A small rover's two middle wheels run free. This axle carries one of them, overhung, from a housing in the body's side. Take z along the axle, outward, from the housing's outer face.

What it must fit:
- Two ball bearings, 5 x 11 x 5, with their outer faces at z 0 and z -21. Their outer rings rest on a shoulder between them, and the axle has to keep both in.
- A wheel coupler with a 4 mm bore, 12 deep, that begins at z 4. Its M3 set screw is at z 9.5.
- The body's wall lies on the housing's outer face, from z 0 to 2. The axle passes out through a 7.3 mm hole in it and must turn clear of its edge.
- Battery holders begin at z -28.7.

What it must bear:
- The wheel's centre is at z 26.25. On a ridge the wheel carries 34 N; driving off a sill, allow 102 N.
- About 310 rpm, indoors, no lubrication by the user.

4,000 a year.

The coupler's bore sets the weak spot: a 4 mm pin with a flat, 21 mm inside the wheel's centre. At the flat's start, z 5, the landing gives 102 N × 21.25 mm = 2.2 N m on about 5.1 mm³, or 420 MPa. Mild steel would bend, so the axle is turned from 42CrMo4 bar that comes quenched and tempered, with a yield of 900 MPa. It needs no hardening afterwards.

The pin is 3.97 mm, for a sliding fit. A flat 1.5 mm from the axis, milled from z 5 to the end, gives the set screw a seat.

A 6.3 mm collar between z 0 and 4 bears on the outer bearing's inner ring and also sets the coupler's place. The 4.98 mm journal slides through both bearings. Behind them a groove, 3.2 in diameter, takes a clip; it begins 0.2 mm past the bearing, so the pair is kept without being squeezed. Zinc plating protects it; steel this strong is baked after plating, so that hydrogen doesn't make it brittle.

The part in build123d (millimetres):

```python
"""Idler axle. Its collar and its clip keep both bearings on the housing's shoulder."""

from build123d import *

SHAFT_D, SHAFT_FLAT, SHAFT_END, FLAT_FROM = 3.97, 1.5, 14.5, 5  # the pin, a 4 mm D shaft that fits the coupler
COUPLER_GAP = 4
IDLER_L = 21
COLLAR_D, JOURNAL_D, CLIP_D, CLIP_GROOVE, AXLE_PLAY, AXLE_END = 6.3, 4.98, 3.2, 0.65, 0.2, -23.5


def turned(profile):
    """Feature: a profile of (radius, z) revolved about z."""
    with BuildSketch(Plane.XZ) as section:
        Polygon(*profile, align=None)
    revolve(section.sketch, Axis.Z)


def block(x, y, z, mode=Mode.ADD):
    """Feature: a box between pairs of coordinates."""
    with Locations((x[0], y[0], z[0])):
        Box(x[1] - x[0], y[1] - y[0], z[1] - z[0], align=Align.MIN, mode=mode)


journal, collar, pin, groove, lead = JOURNAL_D / 2, COLLAR_D / 2, SHAFT_D / 2, -IDLER_L - AXLE_PLAY, 0.3
with BuildPart() as axle:
    turned([(0, SHAFT_END), (pin - lead, SHAFT_END), (pin, SHAFT_END - lead), (pin, COUPLER_GAP), (collar, COUPLER_GAP), (collar, 0), (journal, 0),
            (journal, groove), (CLIP_D / 2, groove), (CLIP_D / 2, groove - CLIP_GROOVE), (journal, groove - CLIP_GROOVE), (journal, AXLE_END + lead), (journal - lead, AXLE_END), (0, AXLE_END)])
    block((-pin, pin), (SHAFT_FLAT, pin + 1), (FLAT_FROM, SHAFT_END), Mode.SUBTRACT)

result = axle.part
```
